The wrist joints of our robot have a small slipping brake on the motor shaft. A star-shaped disc is squeezed between two friction linings, and outside each lining goes one of these parts. It must turn with the shaft and give the lining a flat, hard face.

The shaft there is Ø18 with two flats 16.5 mm apart. Linings are Ø30 outside and Ø18.3 inside. On one side of the stack a Ø30 disc spring presses with 140 N at its rim. On the other, the stack rests on a ring only Ø23 across. There is 1 mm of axial room for each part, and 29 mm of radius before anything else is in the way.

The brake slips at 1.2 Nm, shared by both linings. It runs dry, at up to 3,030 rpm. Six go into a robot, so 3,600 a year.

Both faces work against something of a different size: a spring that presses at Ø30, or a support that ends at Ø23. That tries to dish the washer, and hard steel bends as far as soft. With all 140 N at Ø30 and the support at Ø23, 1 mm of steel by itself would dish by about 0.05 mm across the lining, at about 100 MPa, so even mild steel would spring back. The star holds it flatter than that, but the linings still bear hardest near Ø30 on the spring's side and near Ø23 on the other. So the brake's nut is set by the measured slip torque, not by the spring's force. Hardened spring steel strip, 1 mm thick, is chosen for its hard face; it comes flat, and with a finish good enough for the lining.

The outside is Ø31, so the spring's rim and the whole lining lie on it with half a millimetre to spare all round. The bore copies the shaft: Ø18.2 with flats 16.65 mm apart. That slides on freely, so the spring's force reaches the lining, and the flats carry its 0.6 Nm. A key or pin would have no depth to hold in.

The outline is laser cut from strip that is already hard, so no heat treatment follows that could warp it. A blanking tool would wear quickly in this strip.

The model, in OpenSCAD:

```openscad
// Small brake washer.

$fn = 96;

BRAKE_WASHER = 1;

tail = 18;
flats = 16.5;
disc_spring = 30;

eps = 0.01;

module double_d(d, across) {
    intersection() {
        circle(d = d);
        square([across, 2 * d], center = true);
    }
}

difference() {
    cylinder(r = disc_spring / 2 + 0.5, h = BRAKE_WASHER);
    translate([0, 0, -eps])
        linear_extrude(BRAKE_WASHER + 2 * eps)
            double_d(tail + 0.2, flats + 0.15);
}
```
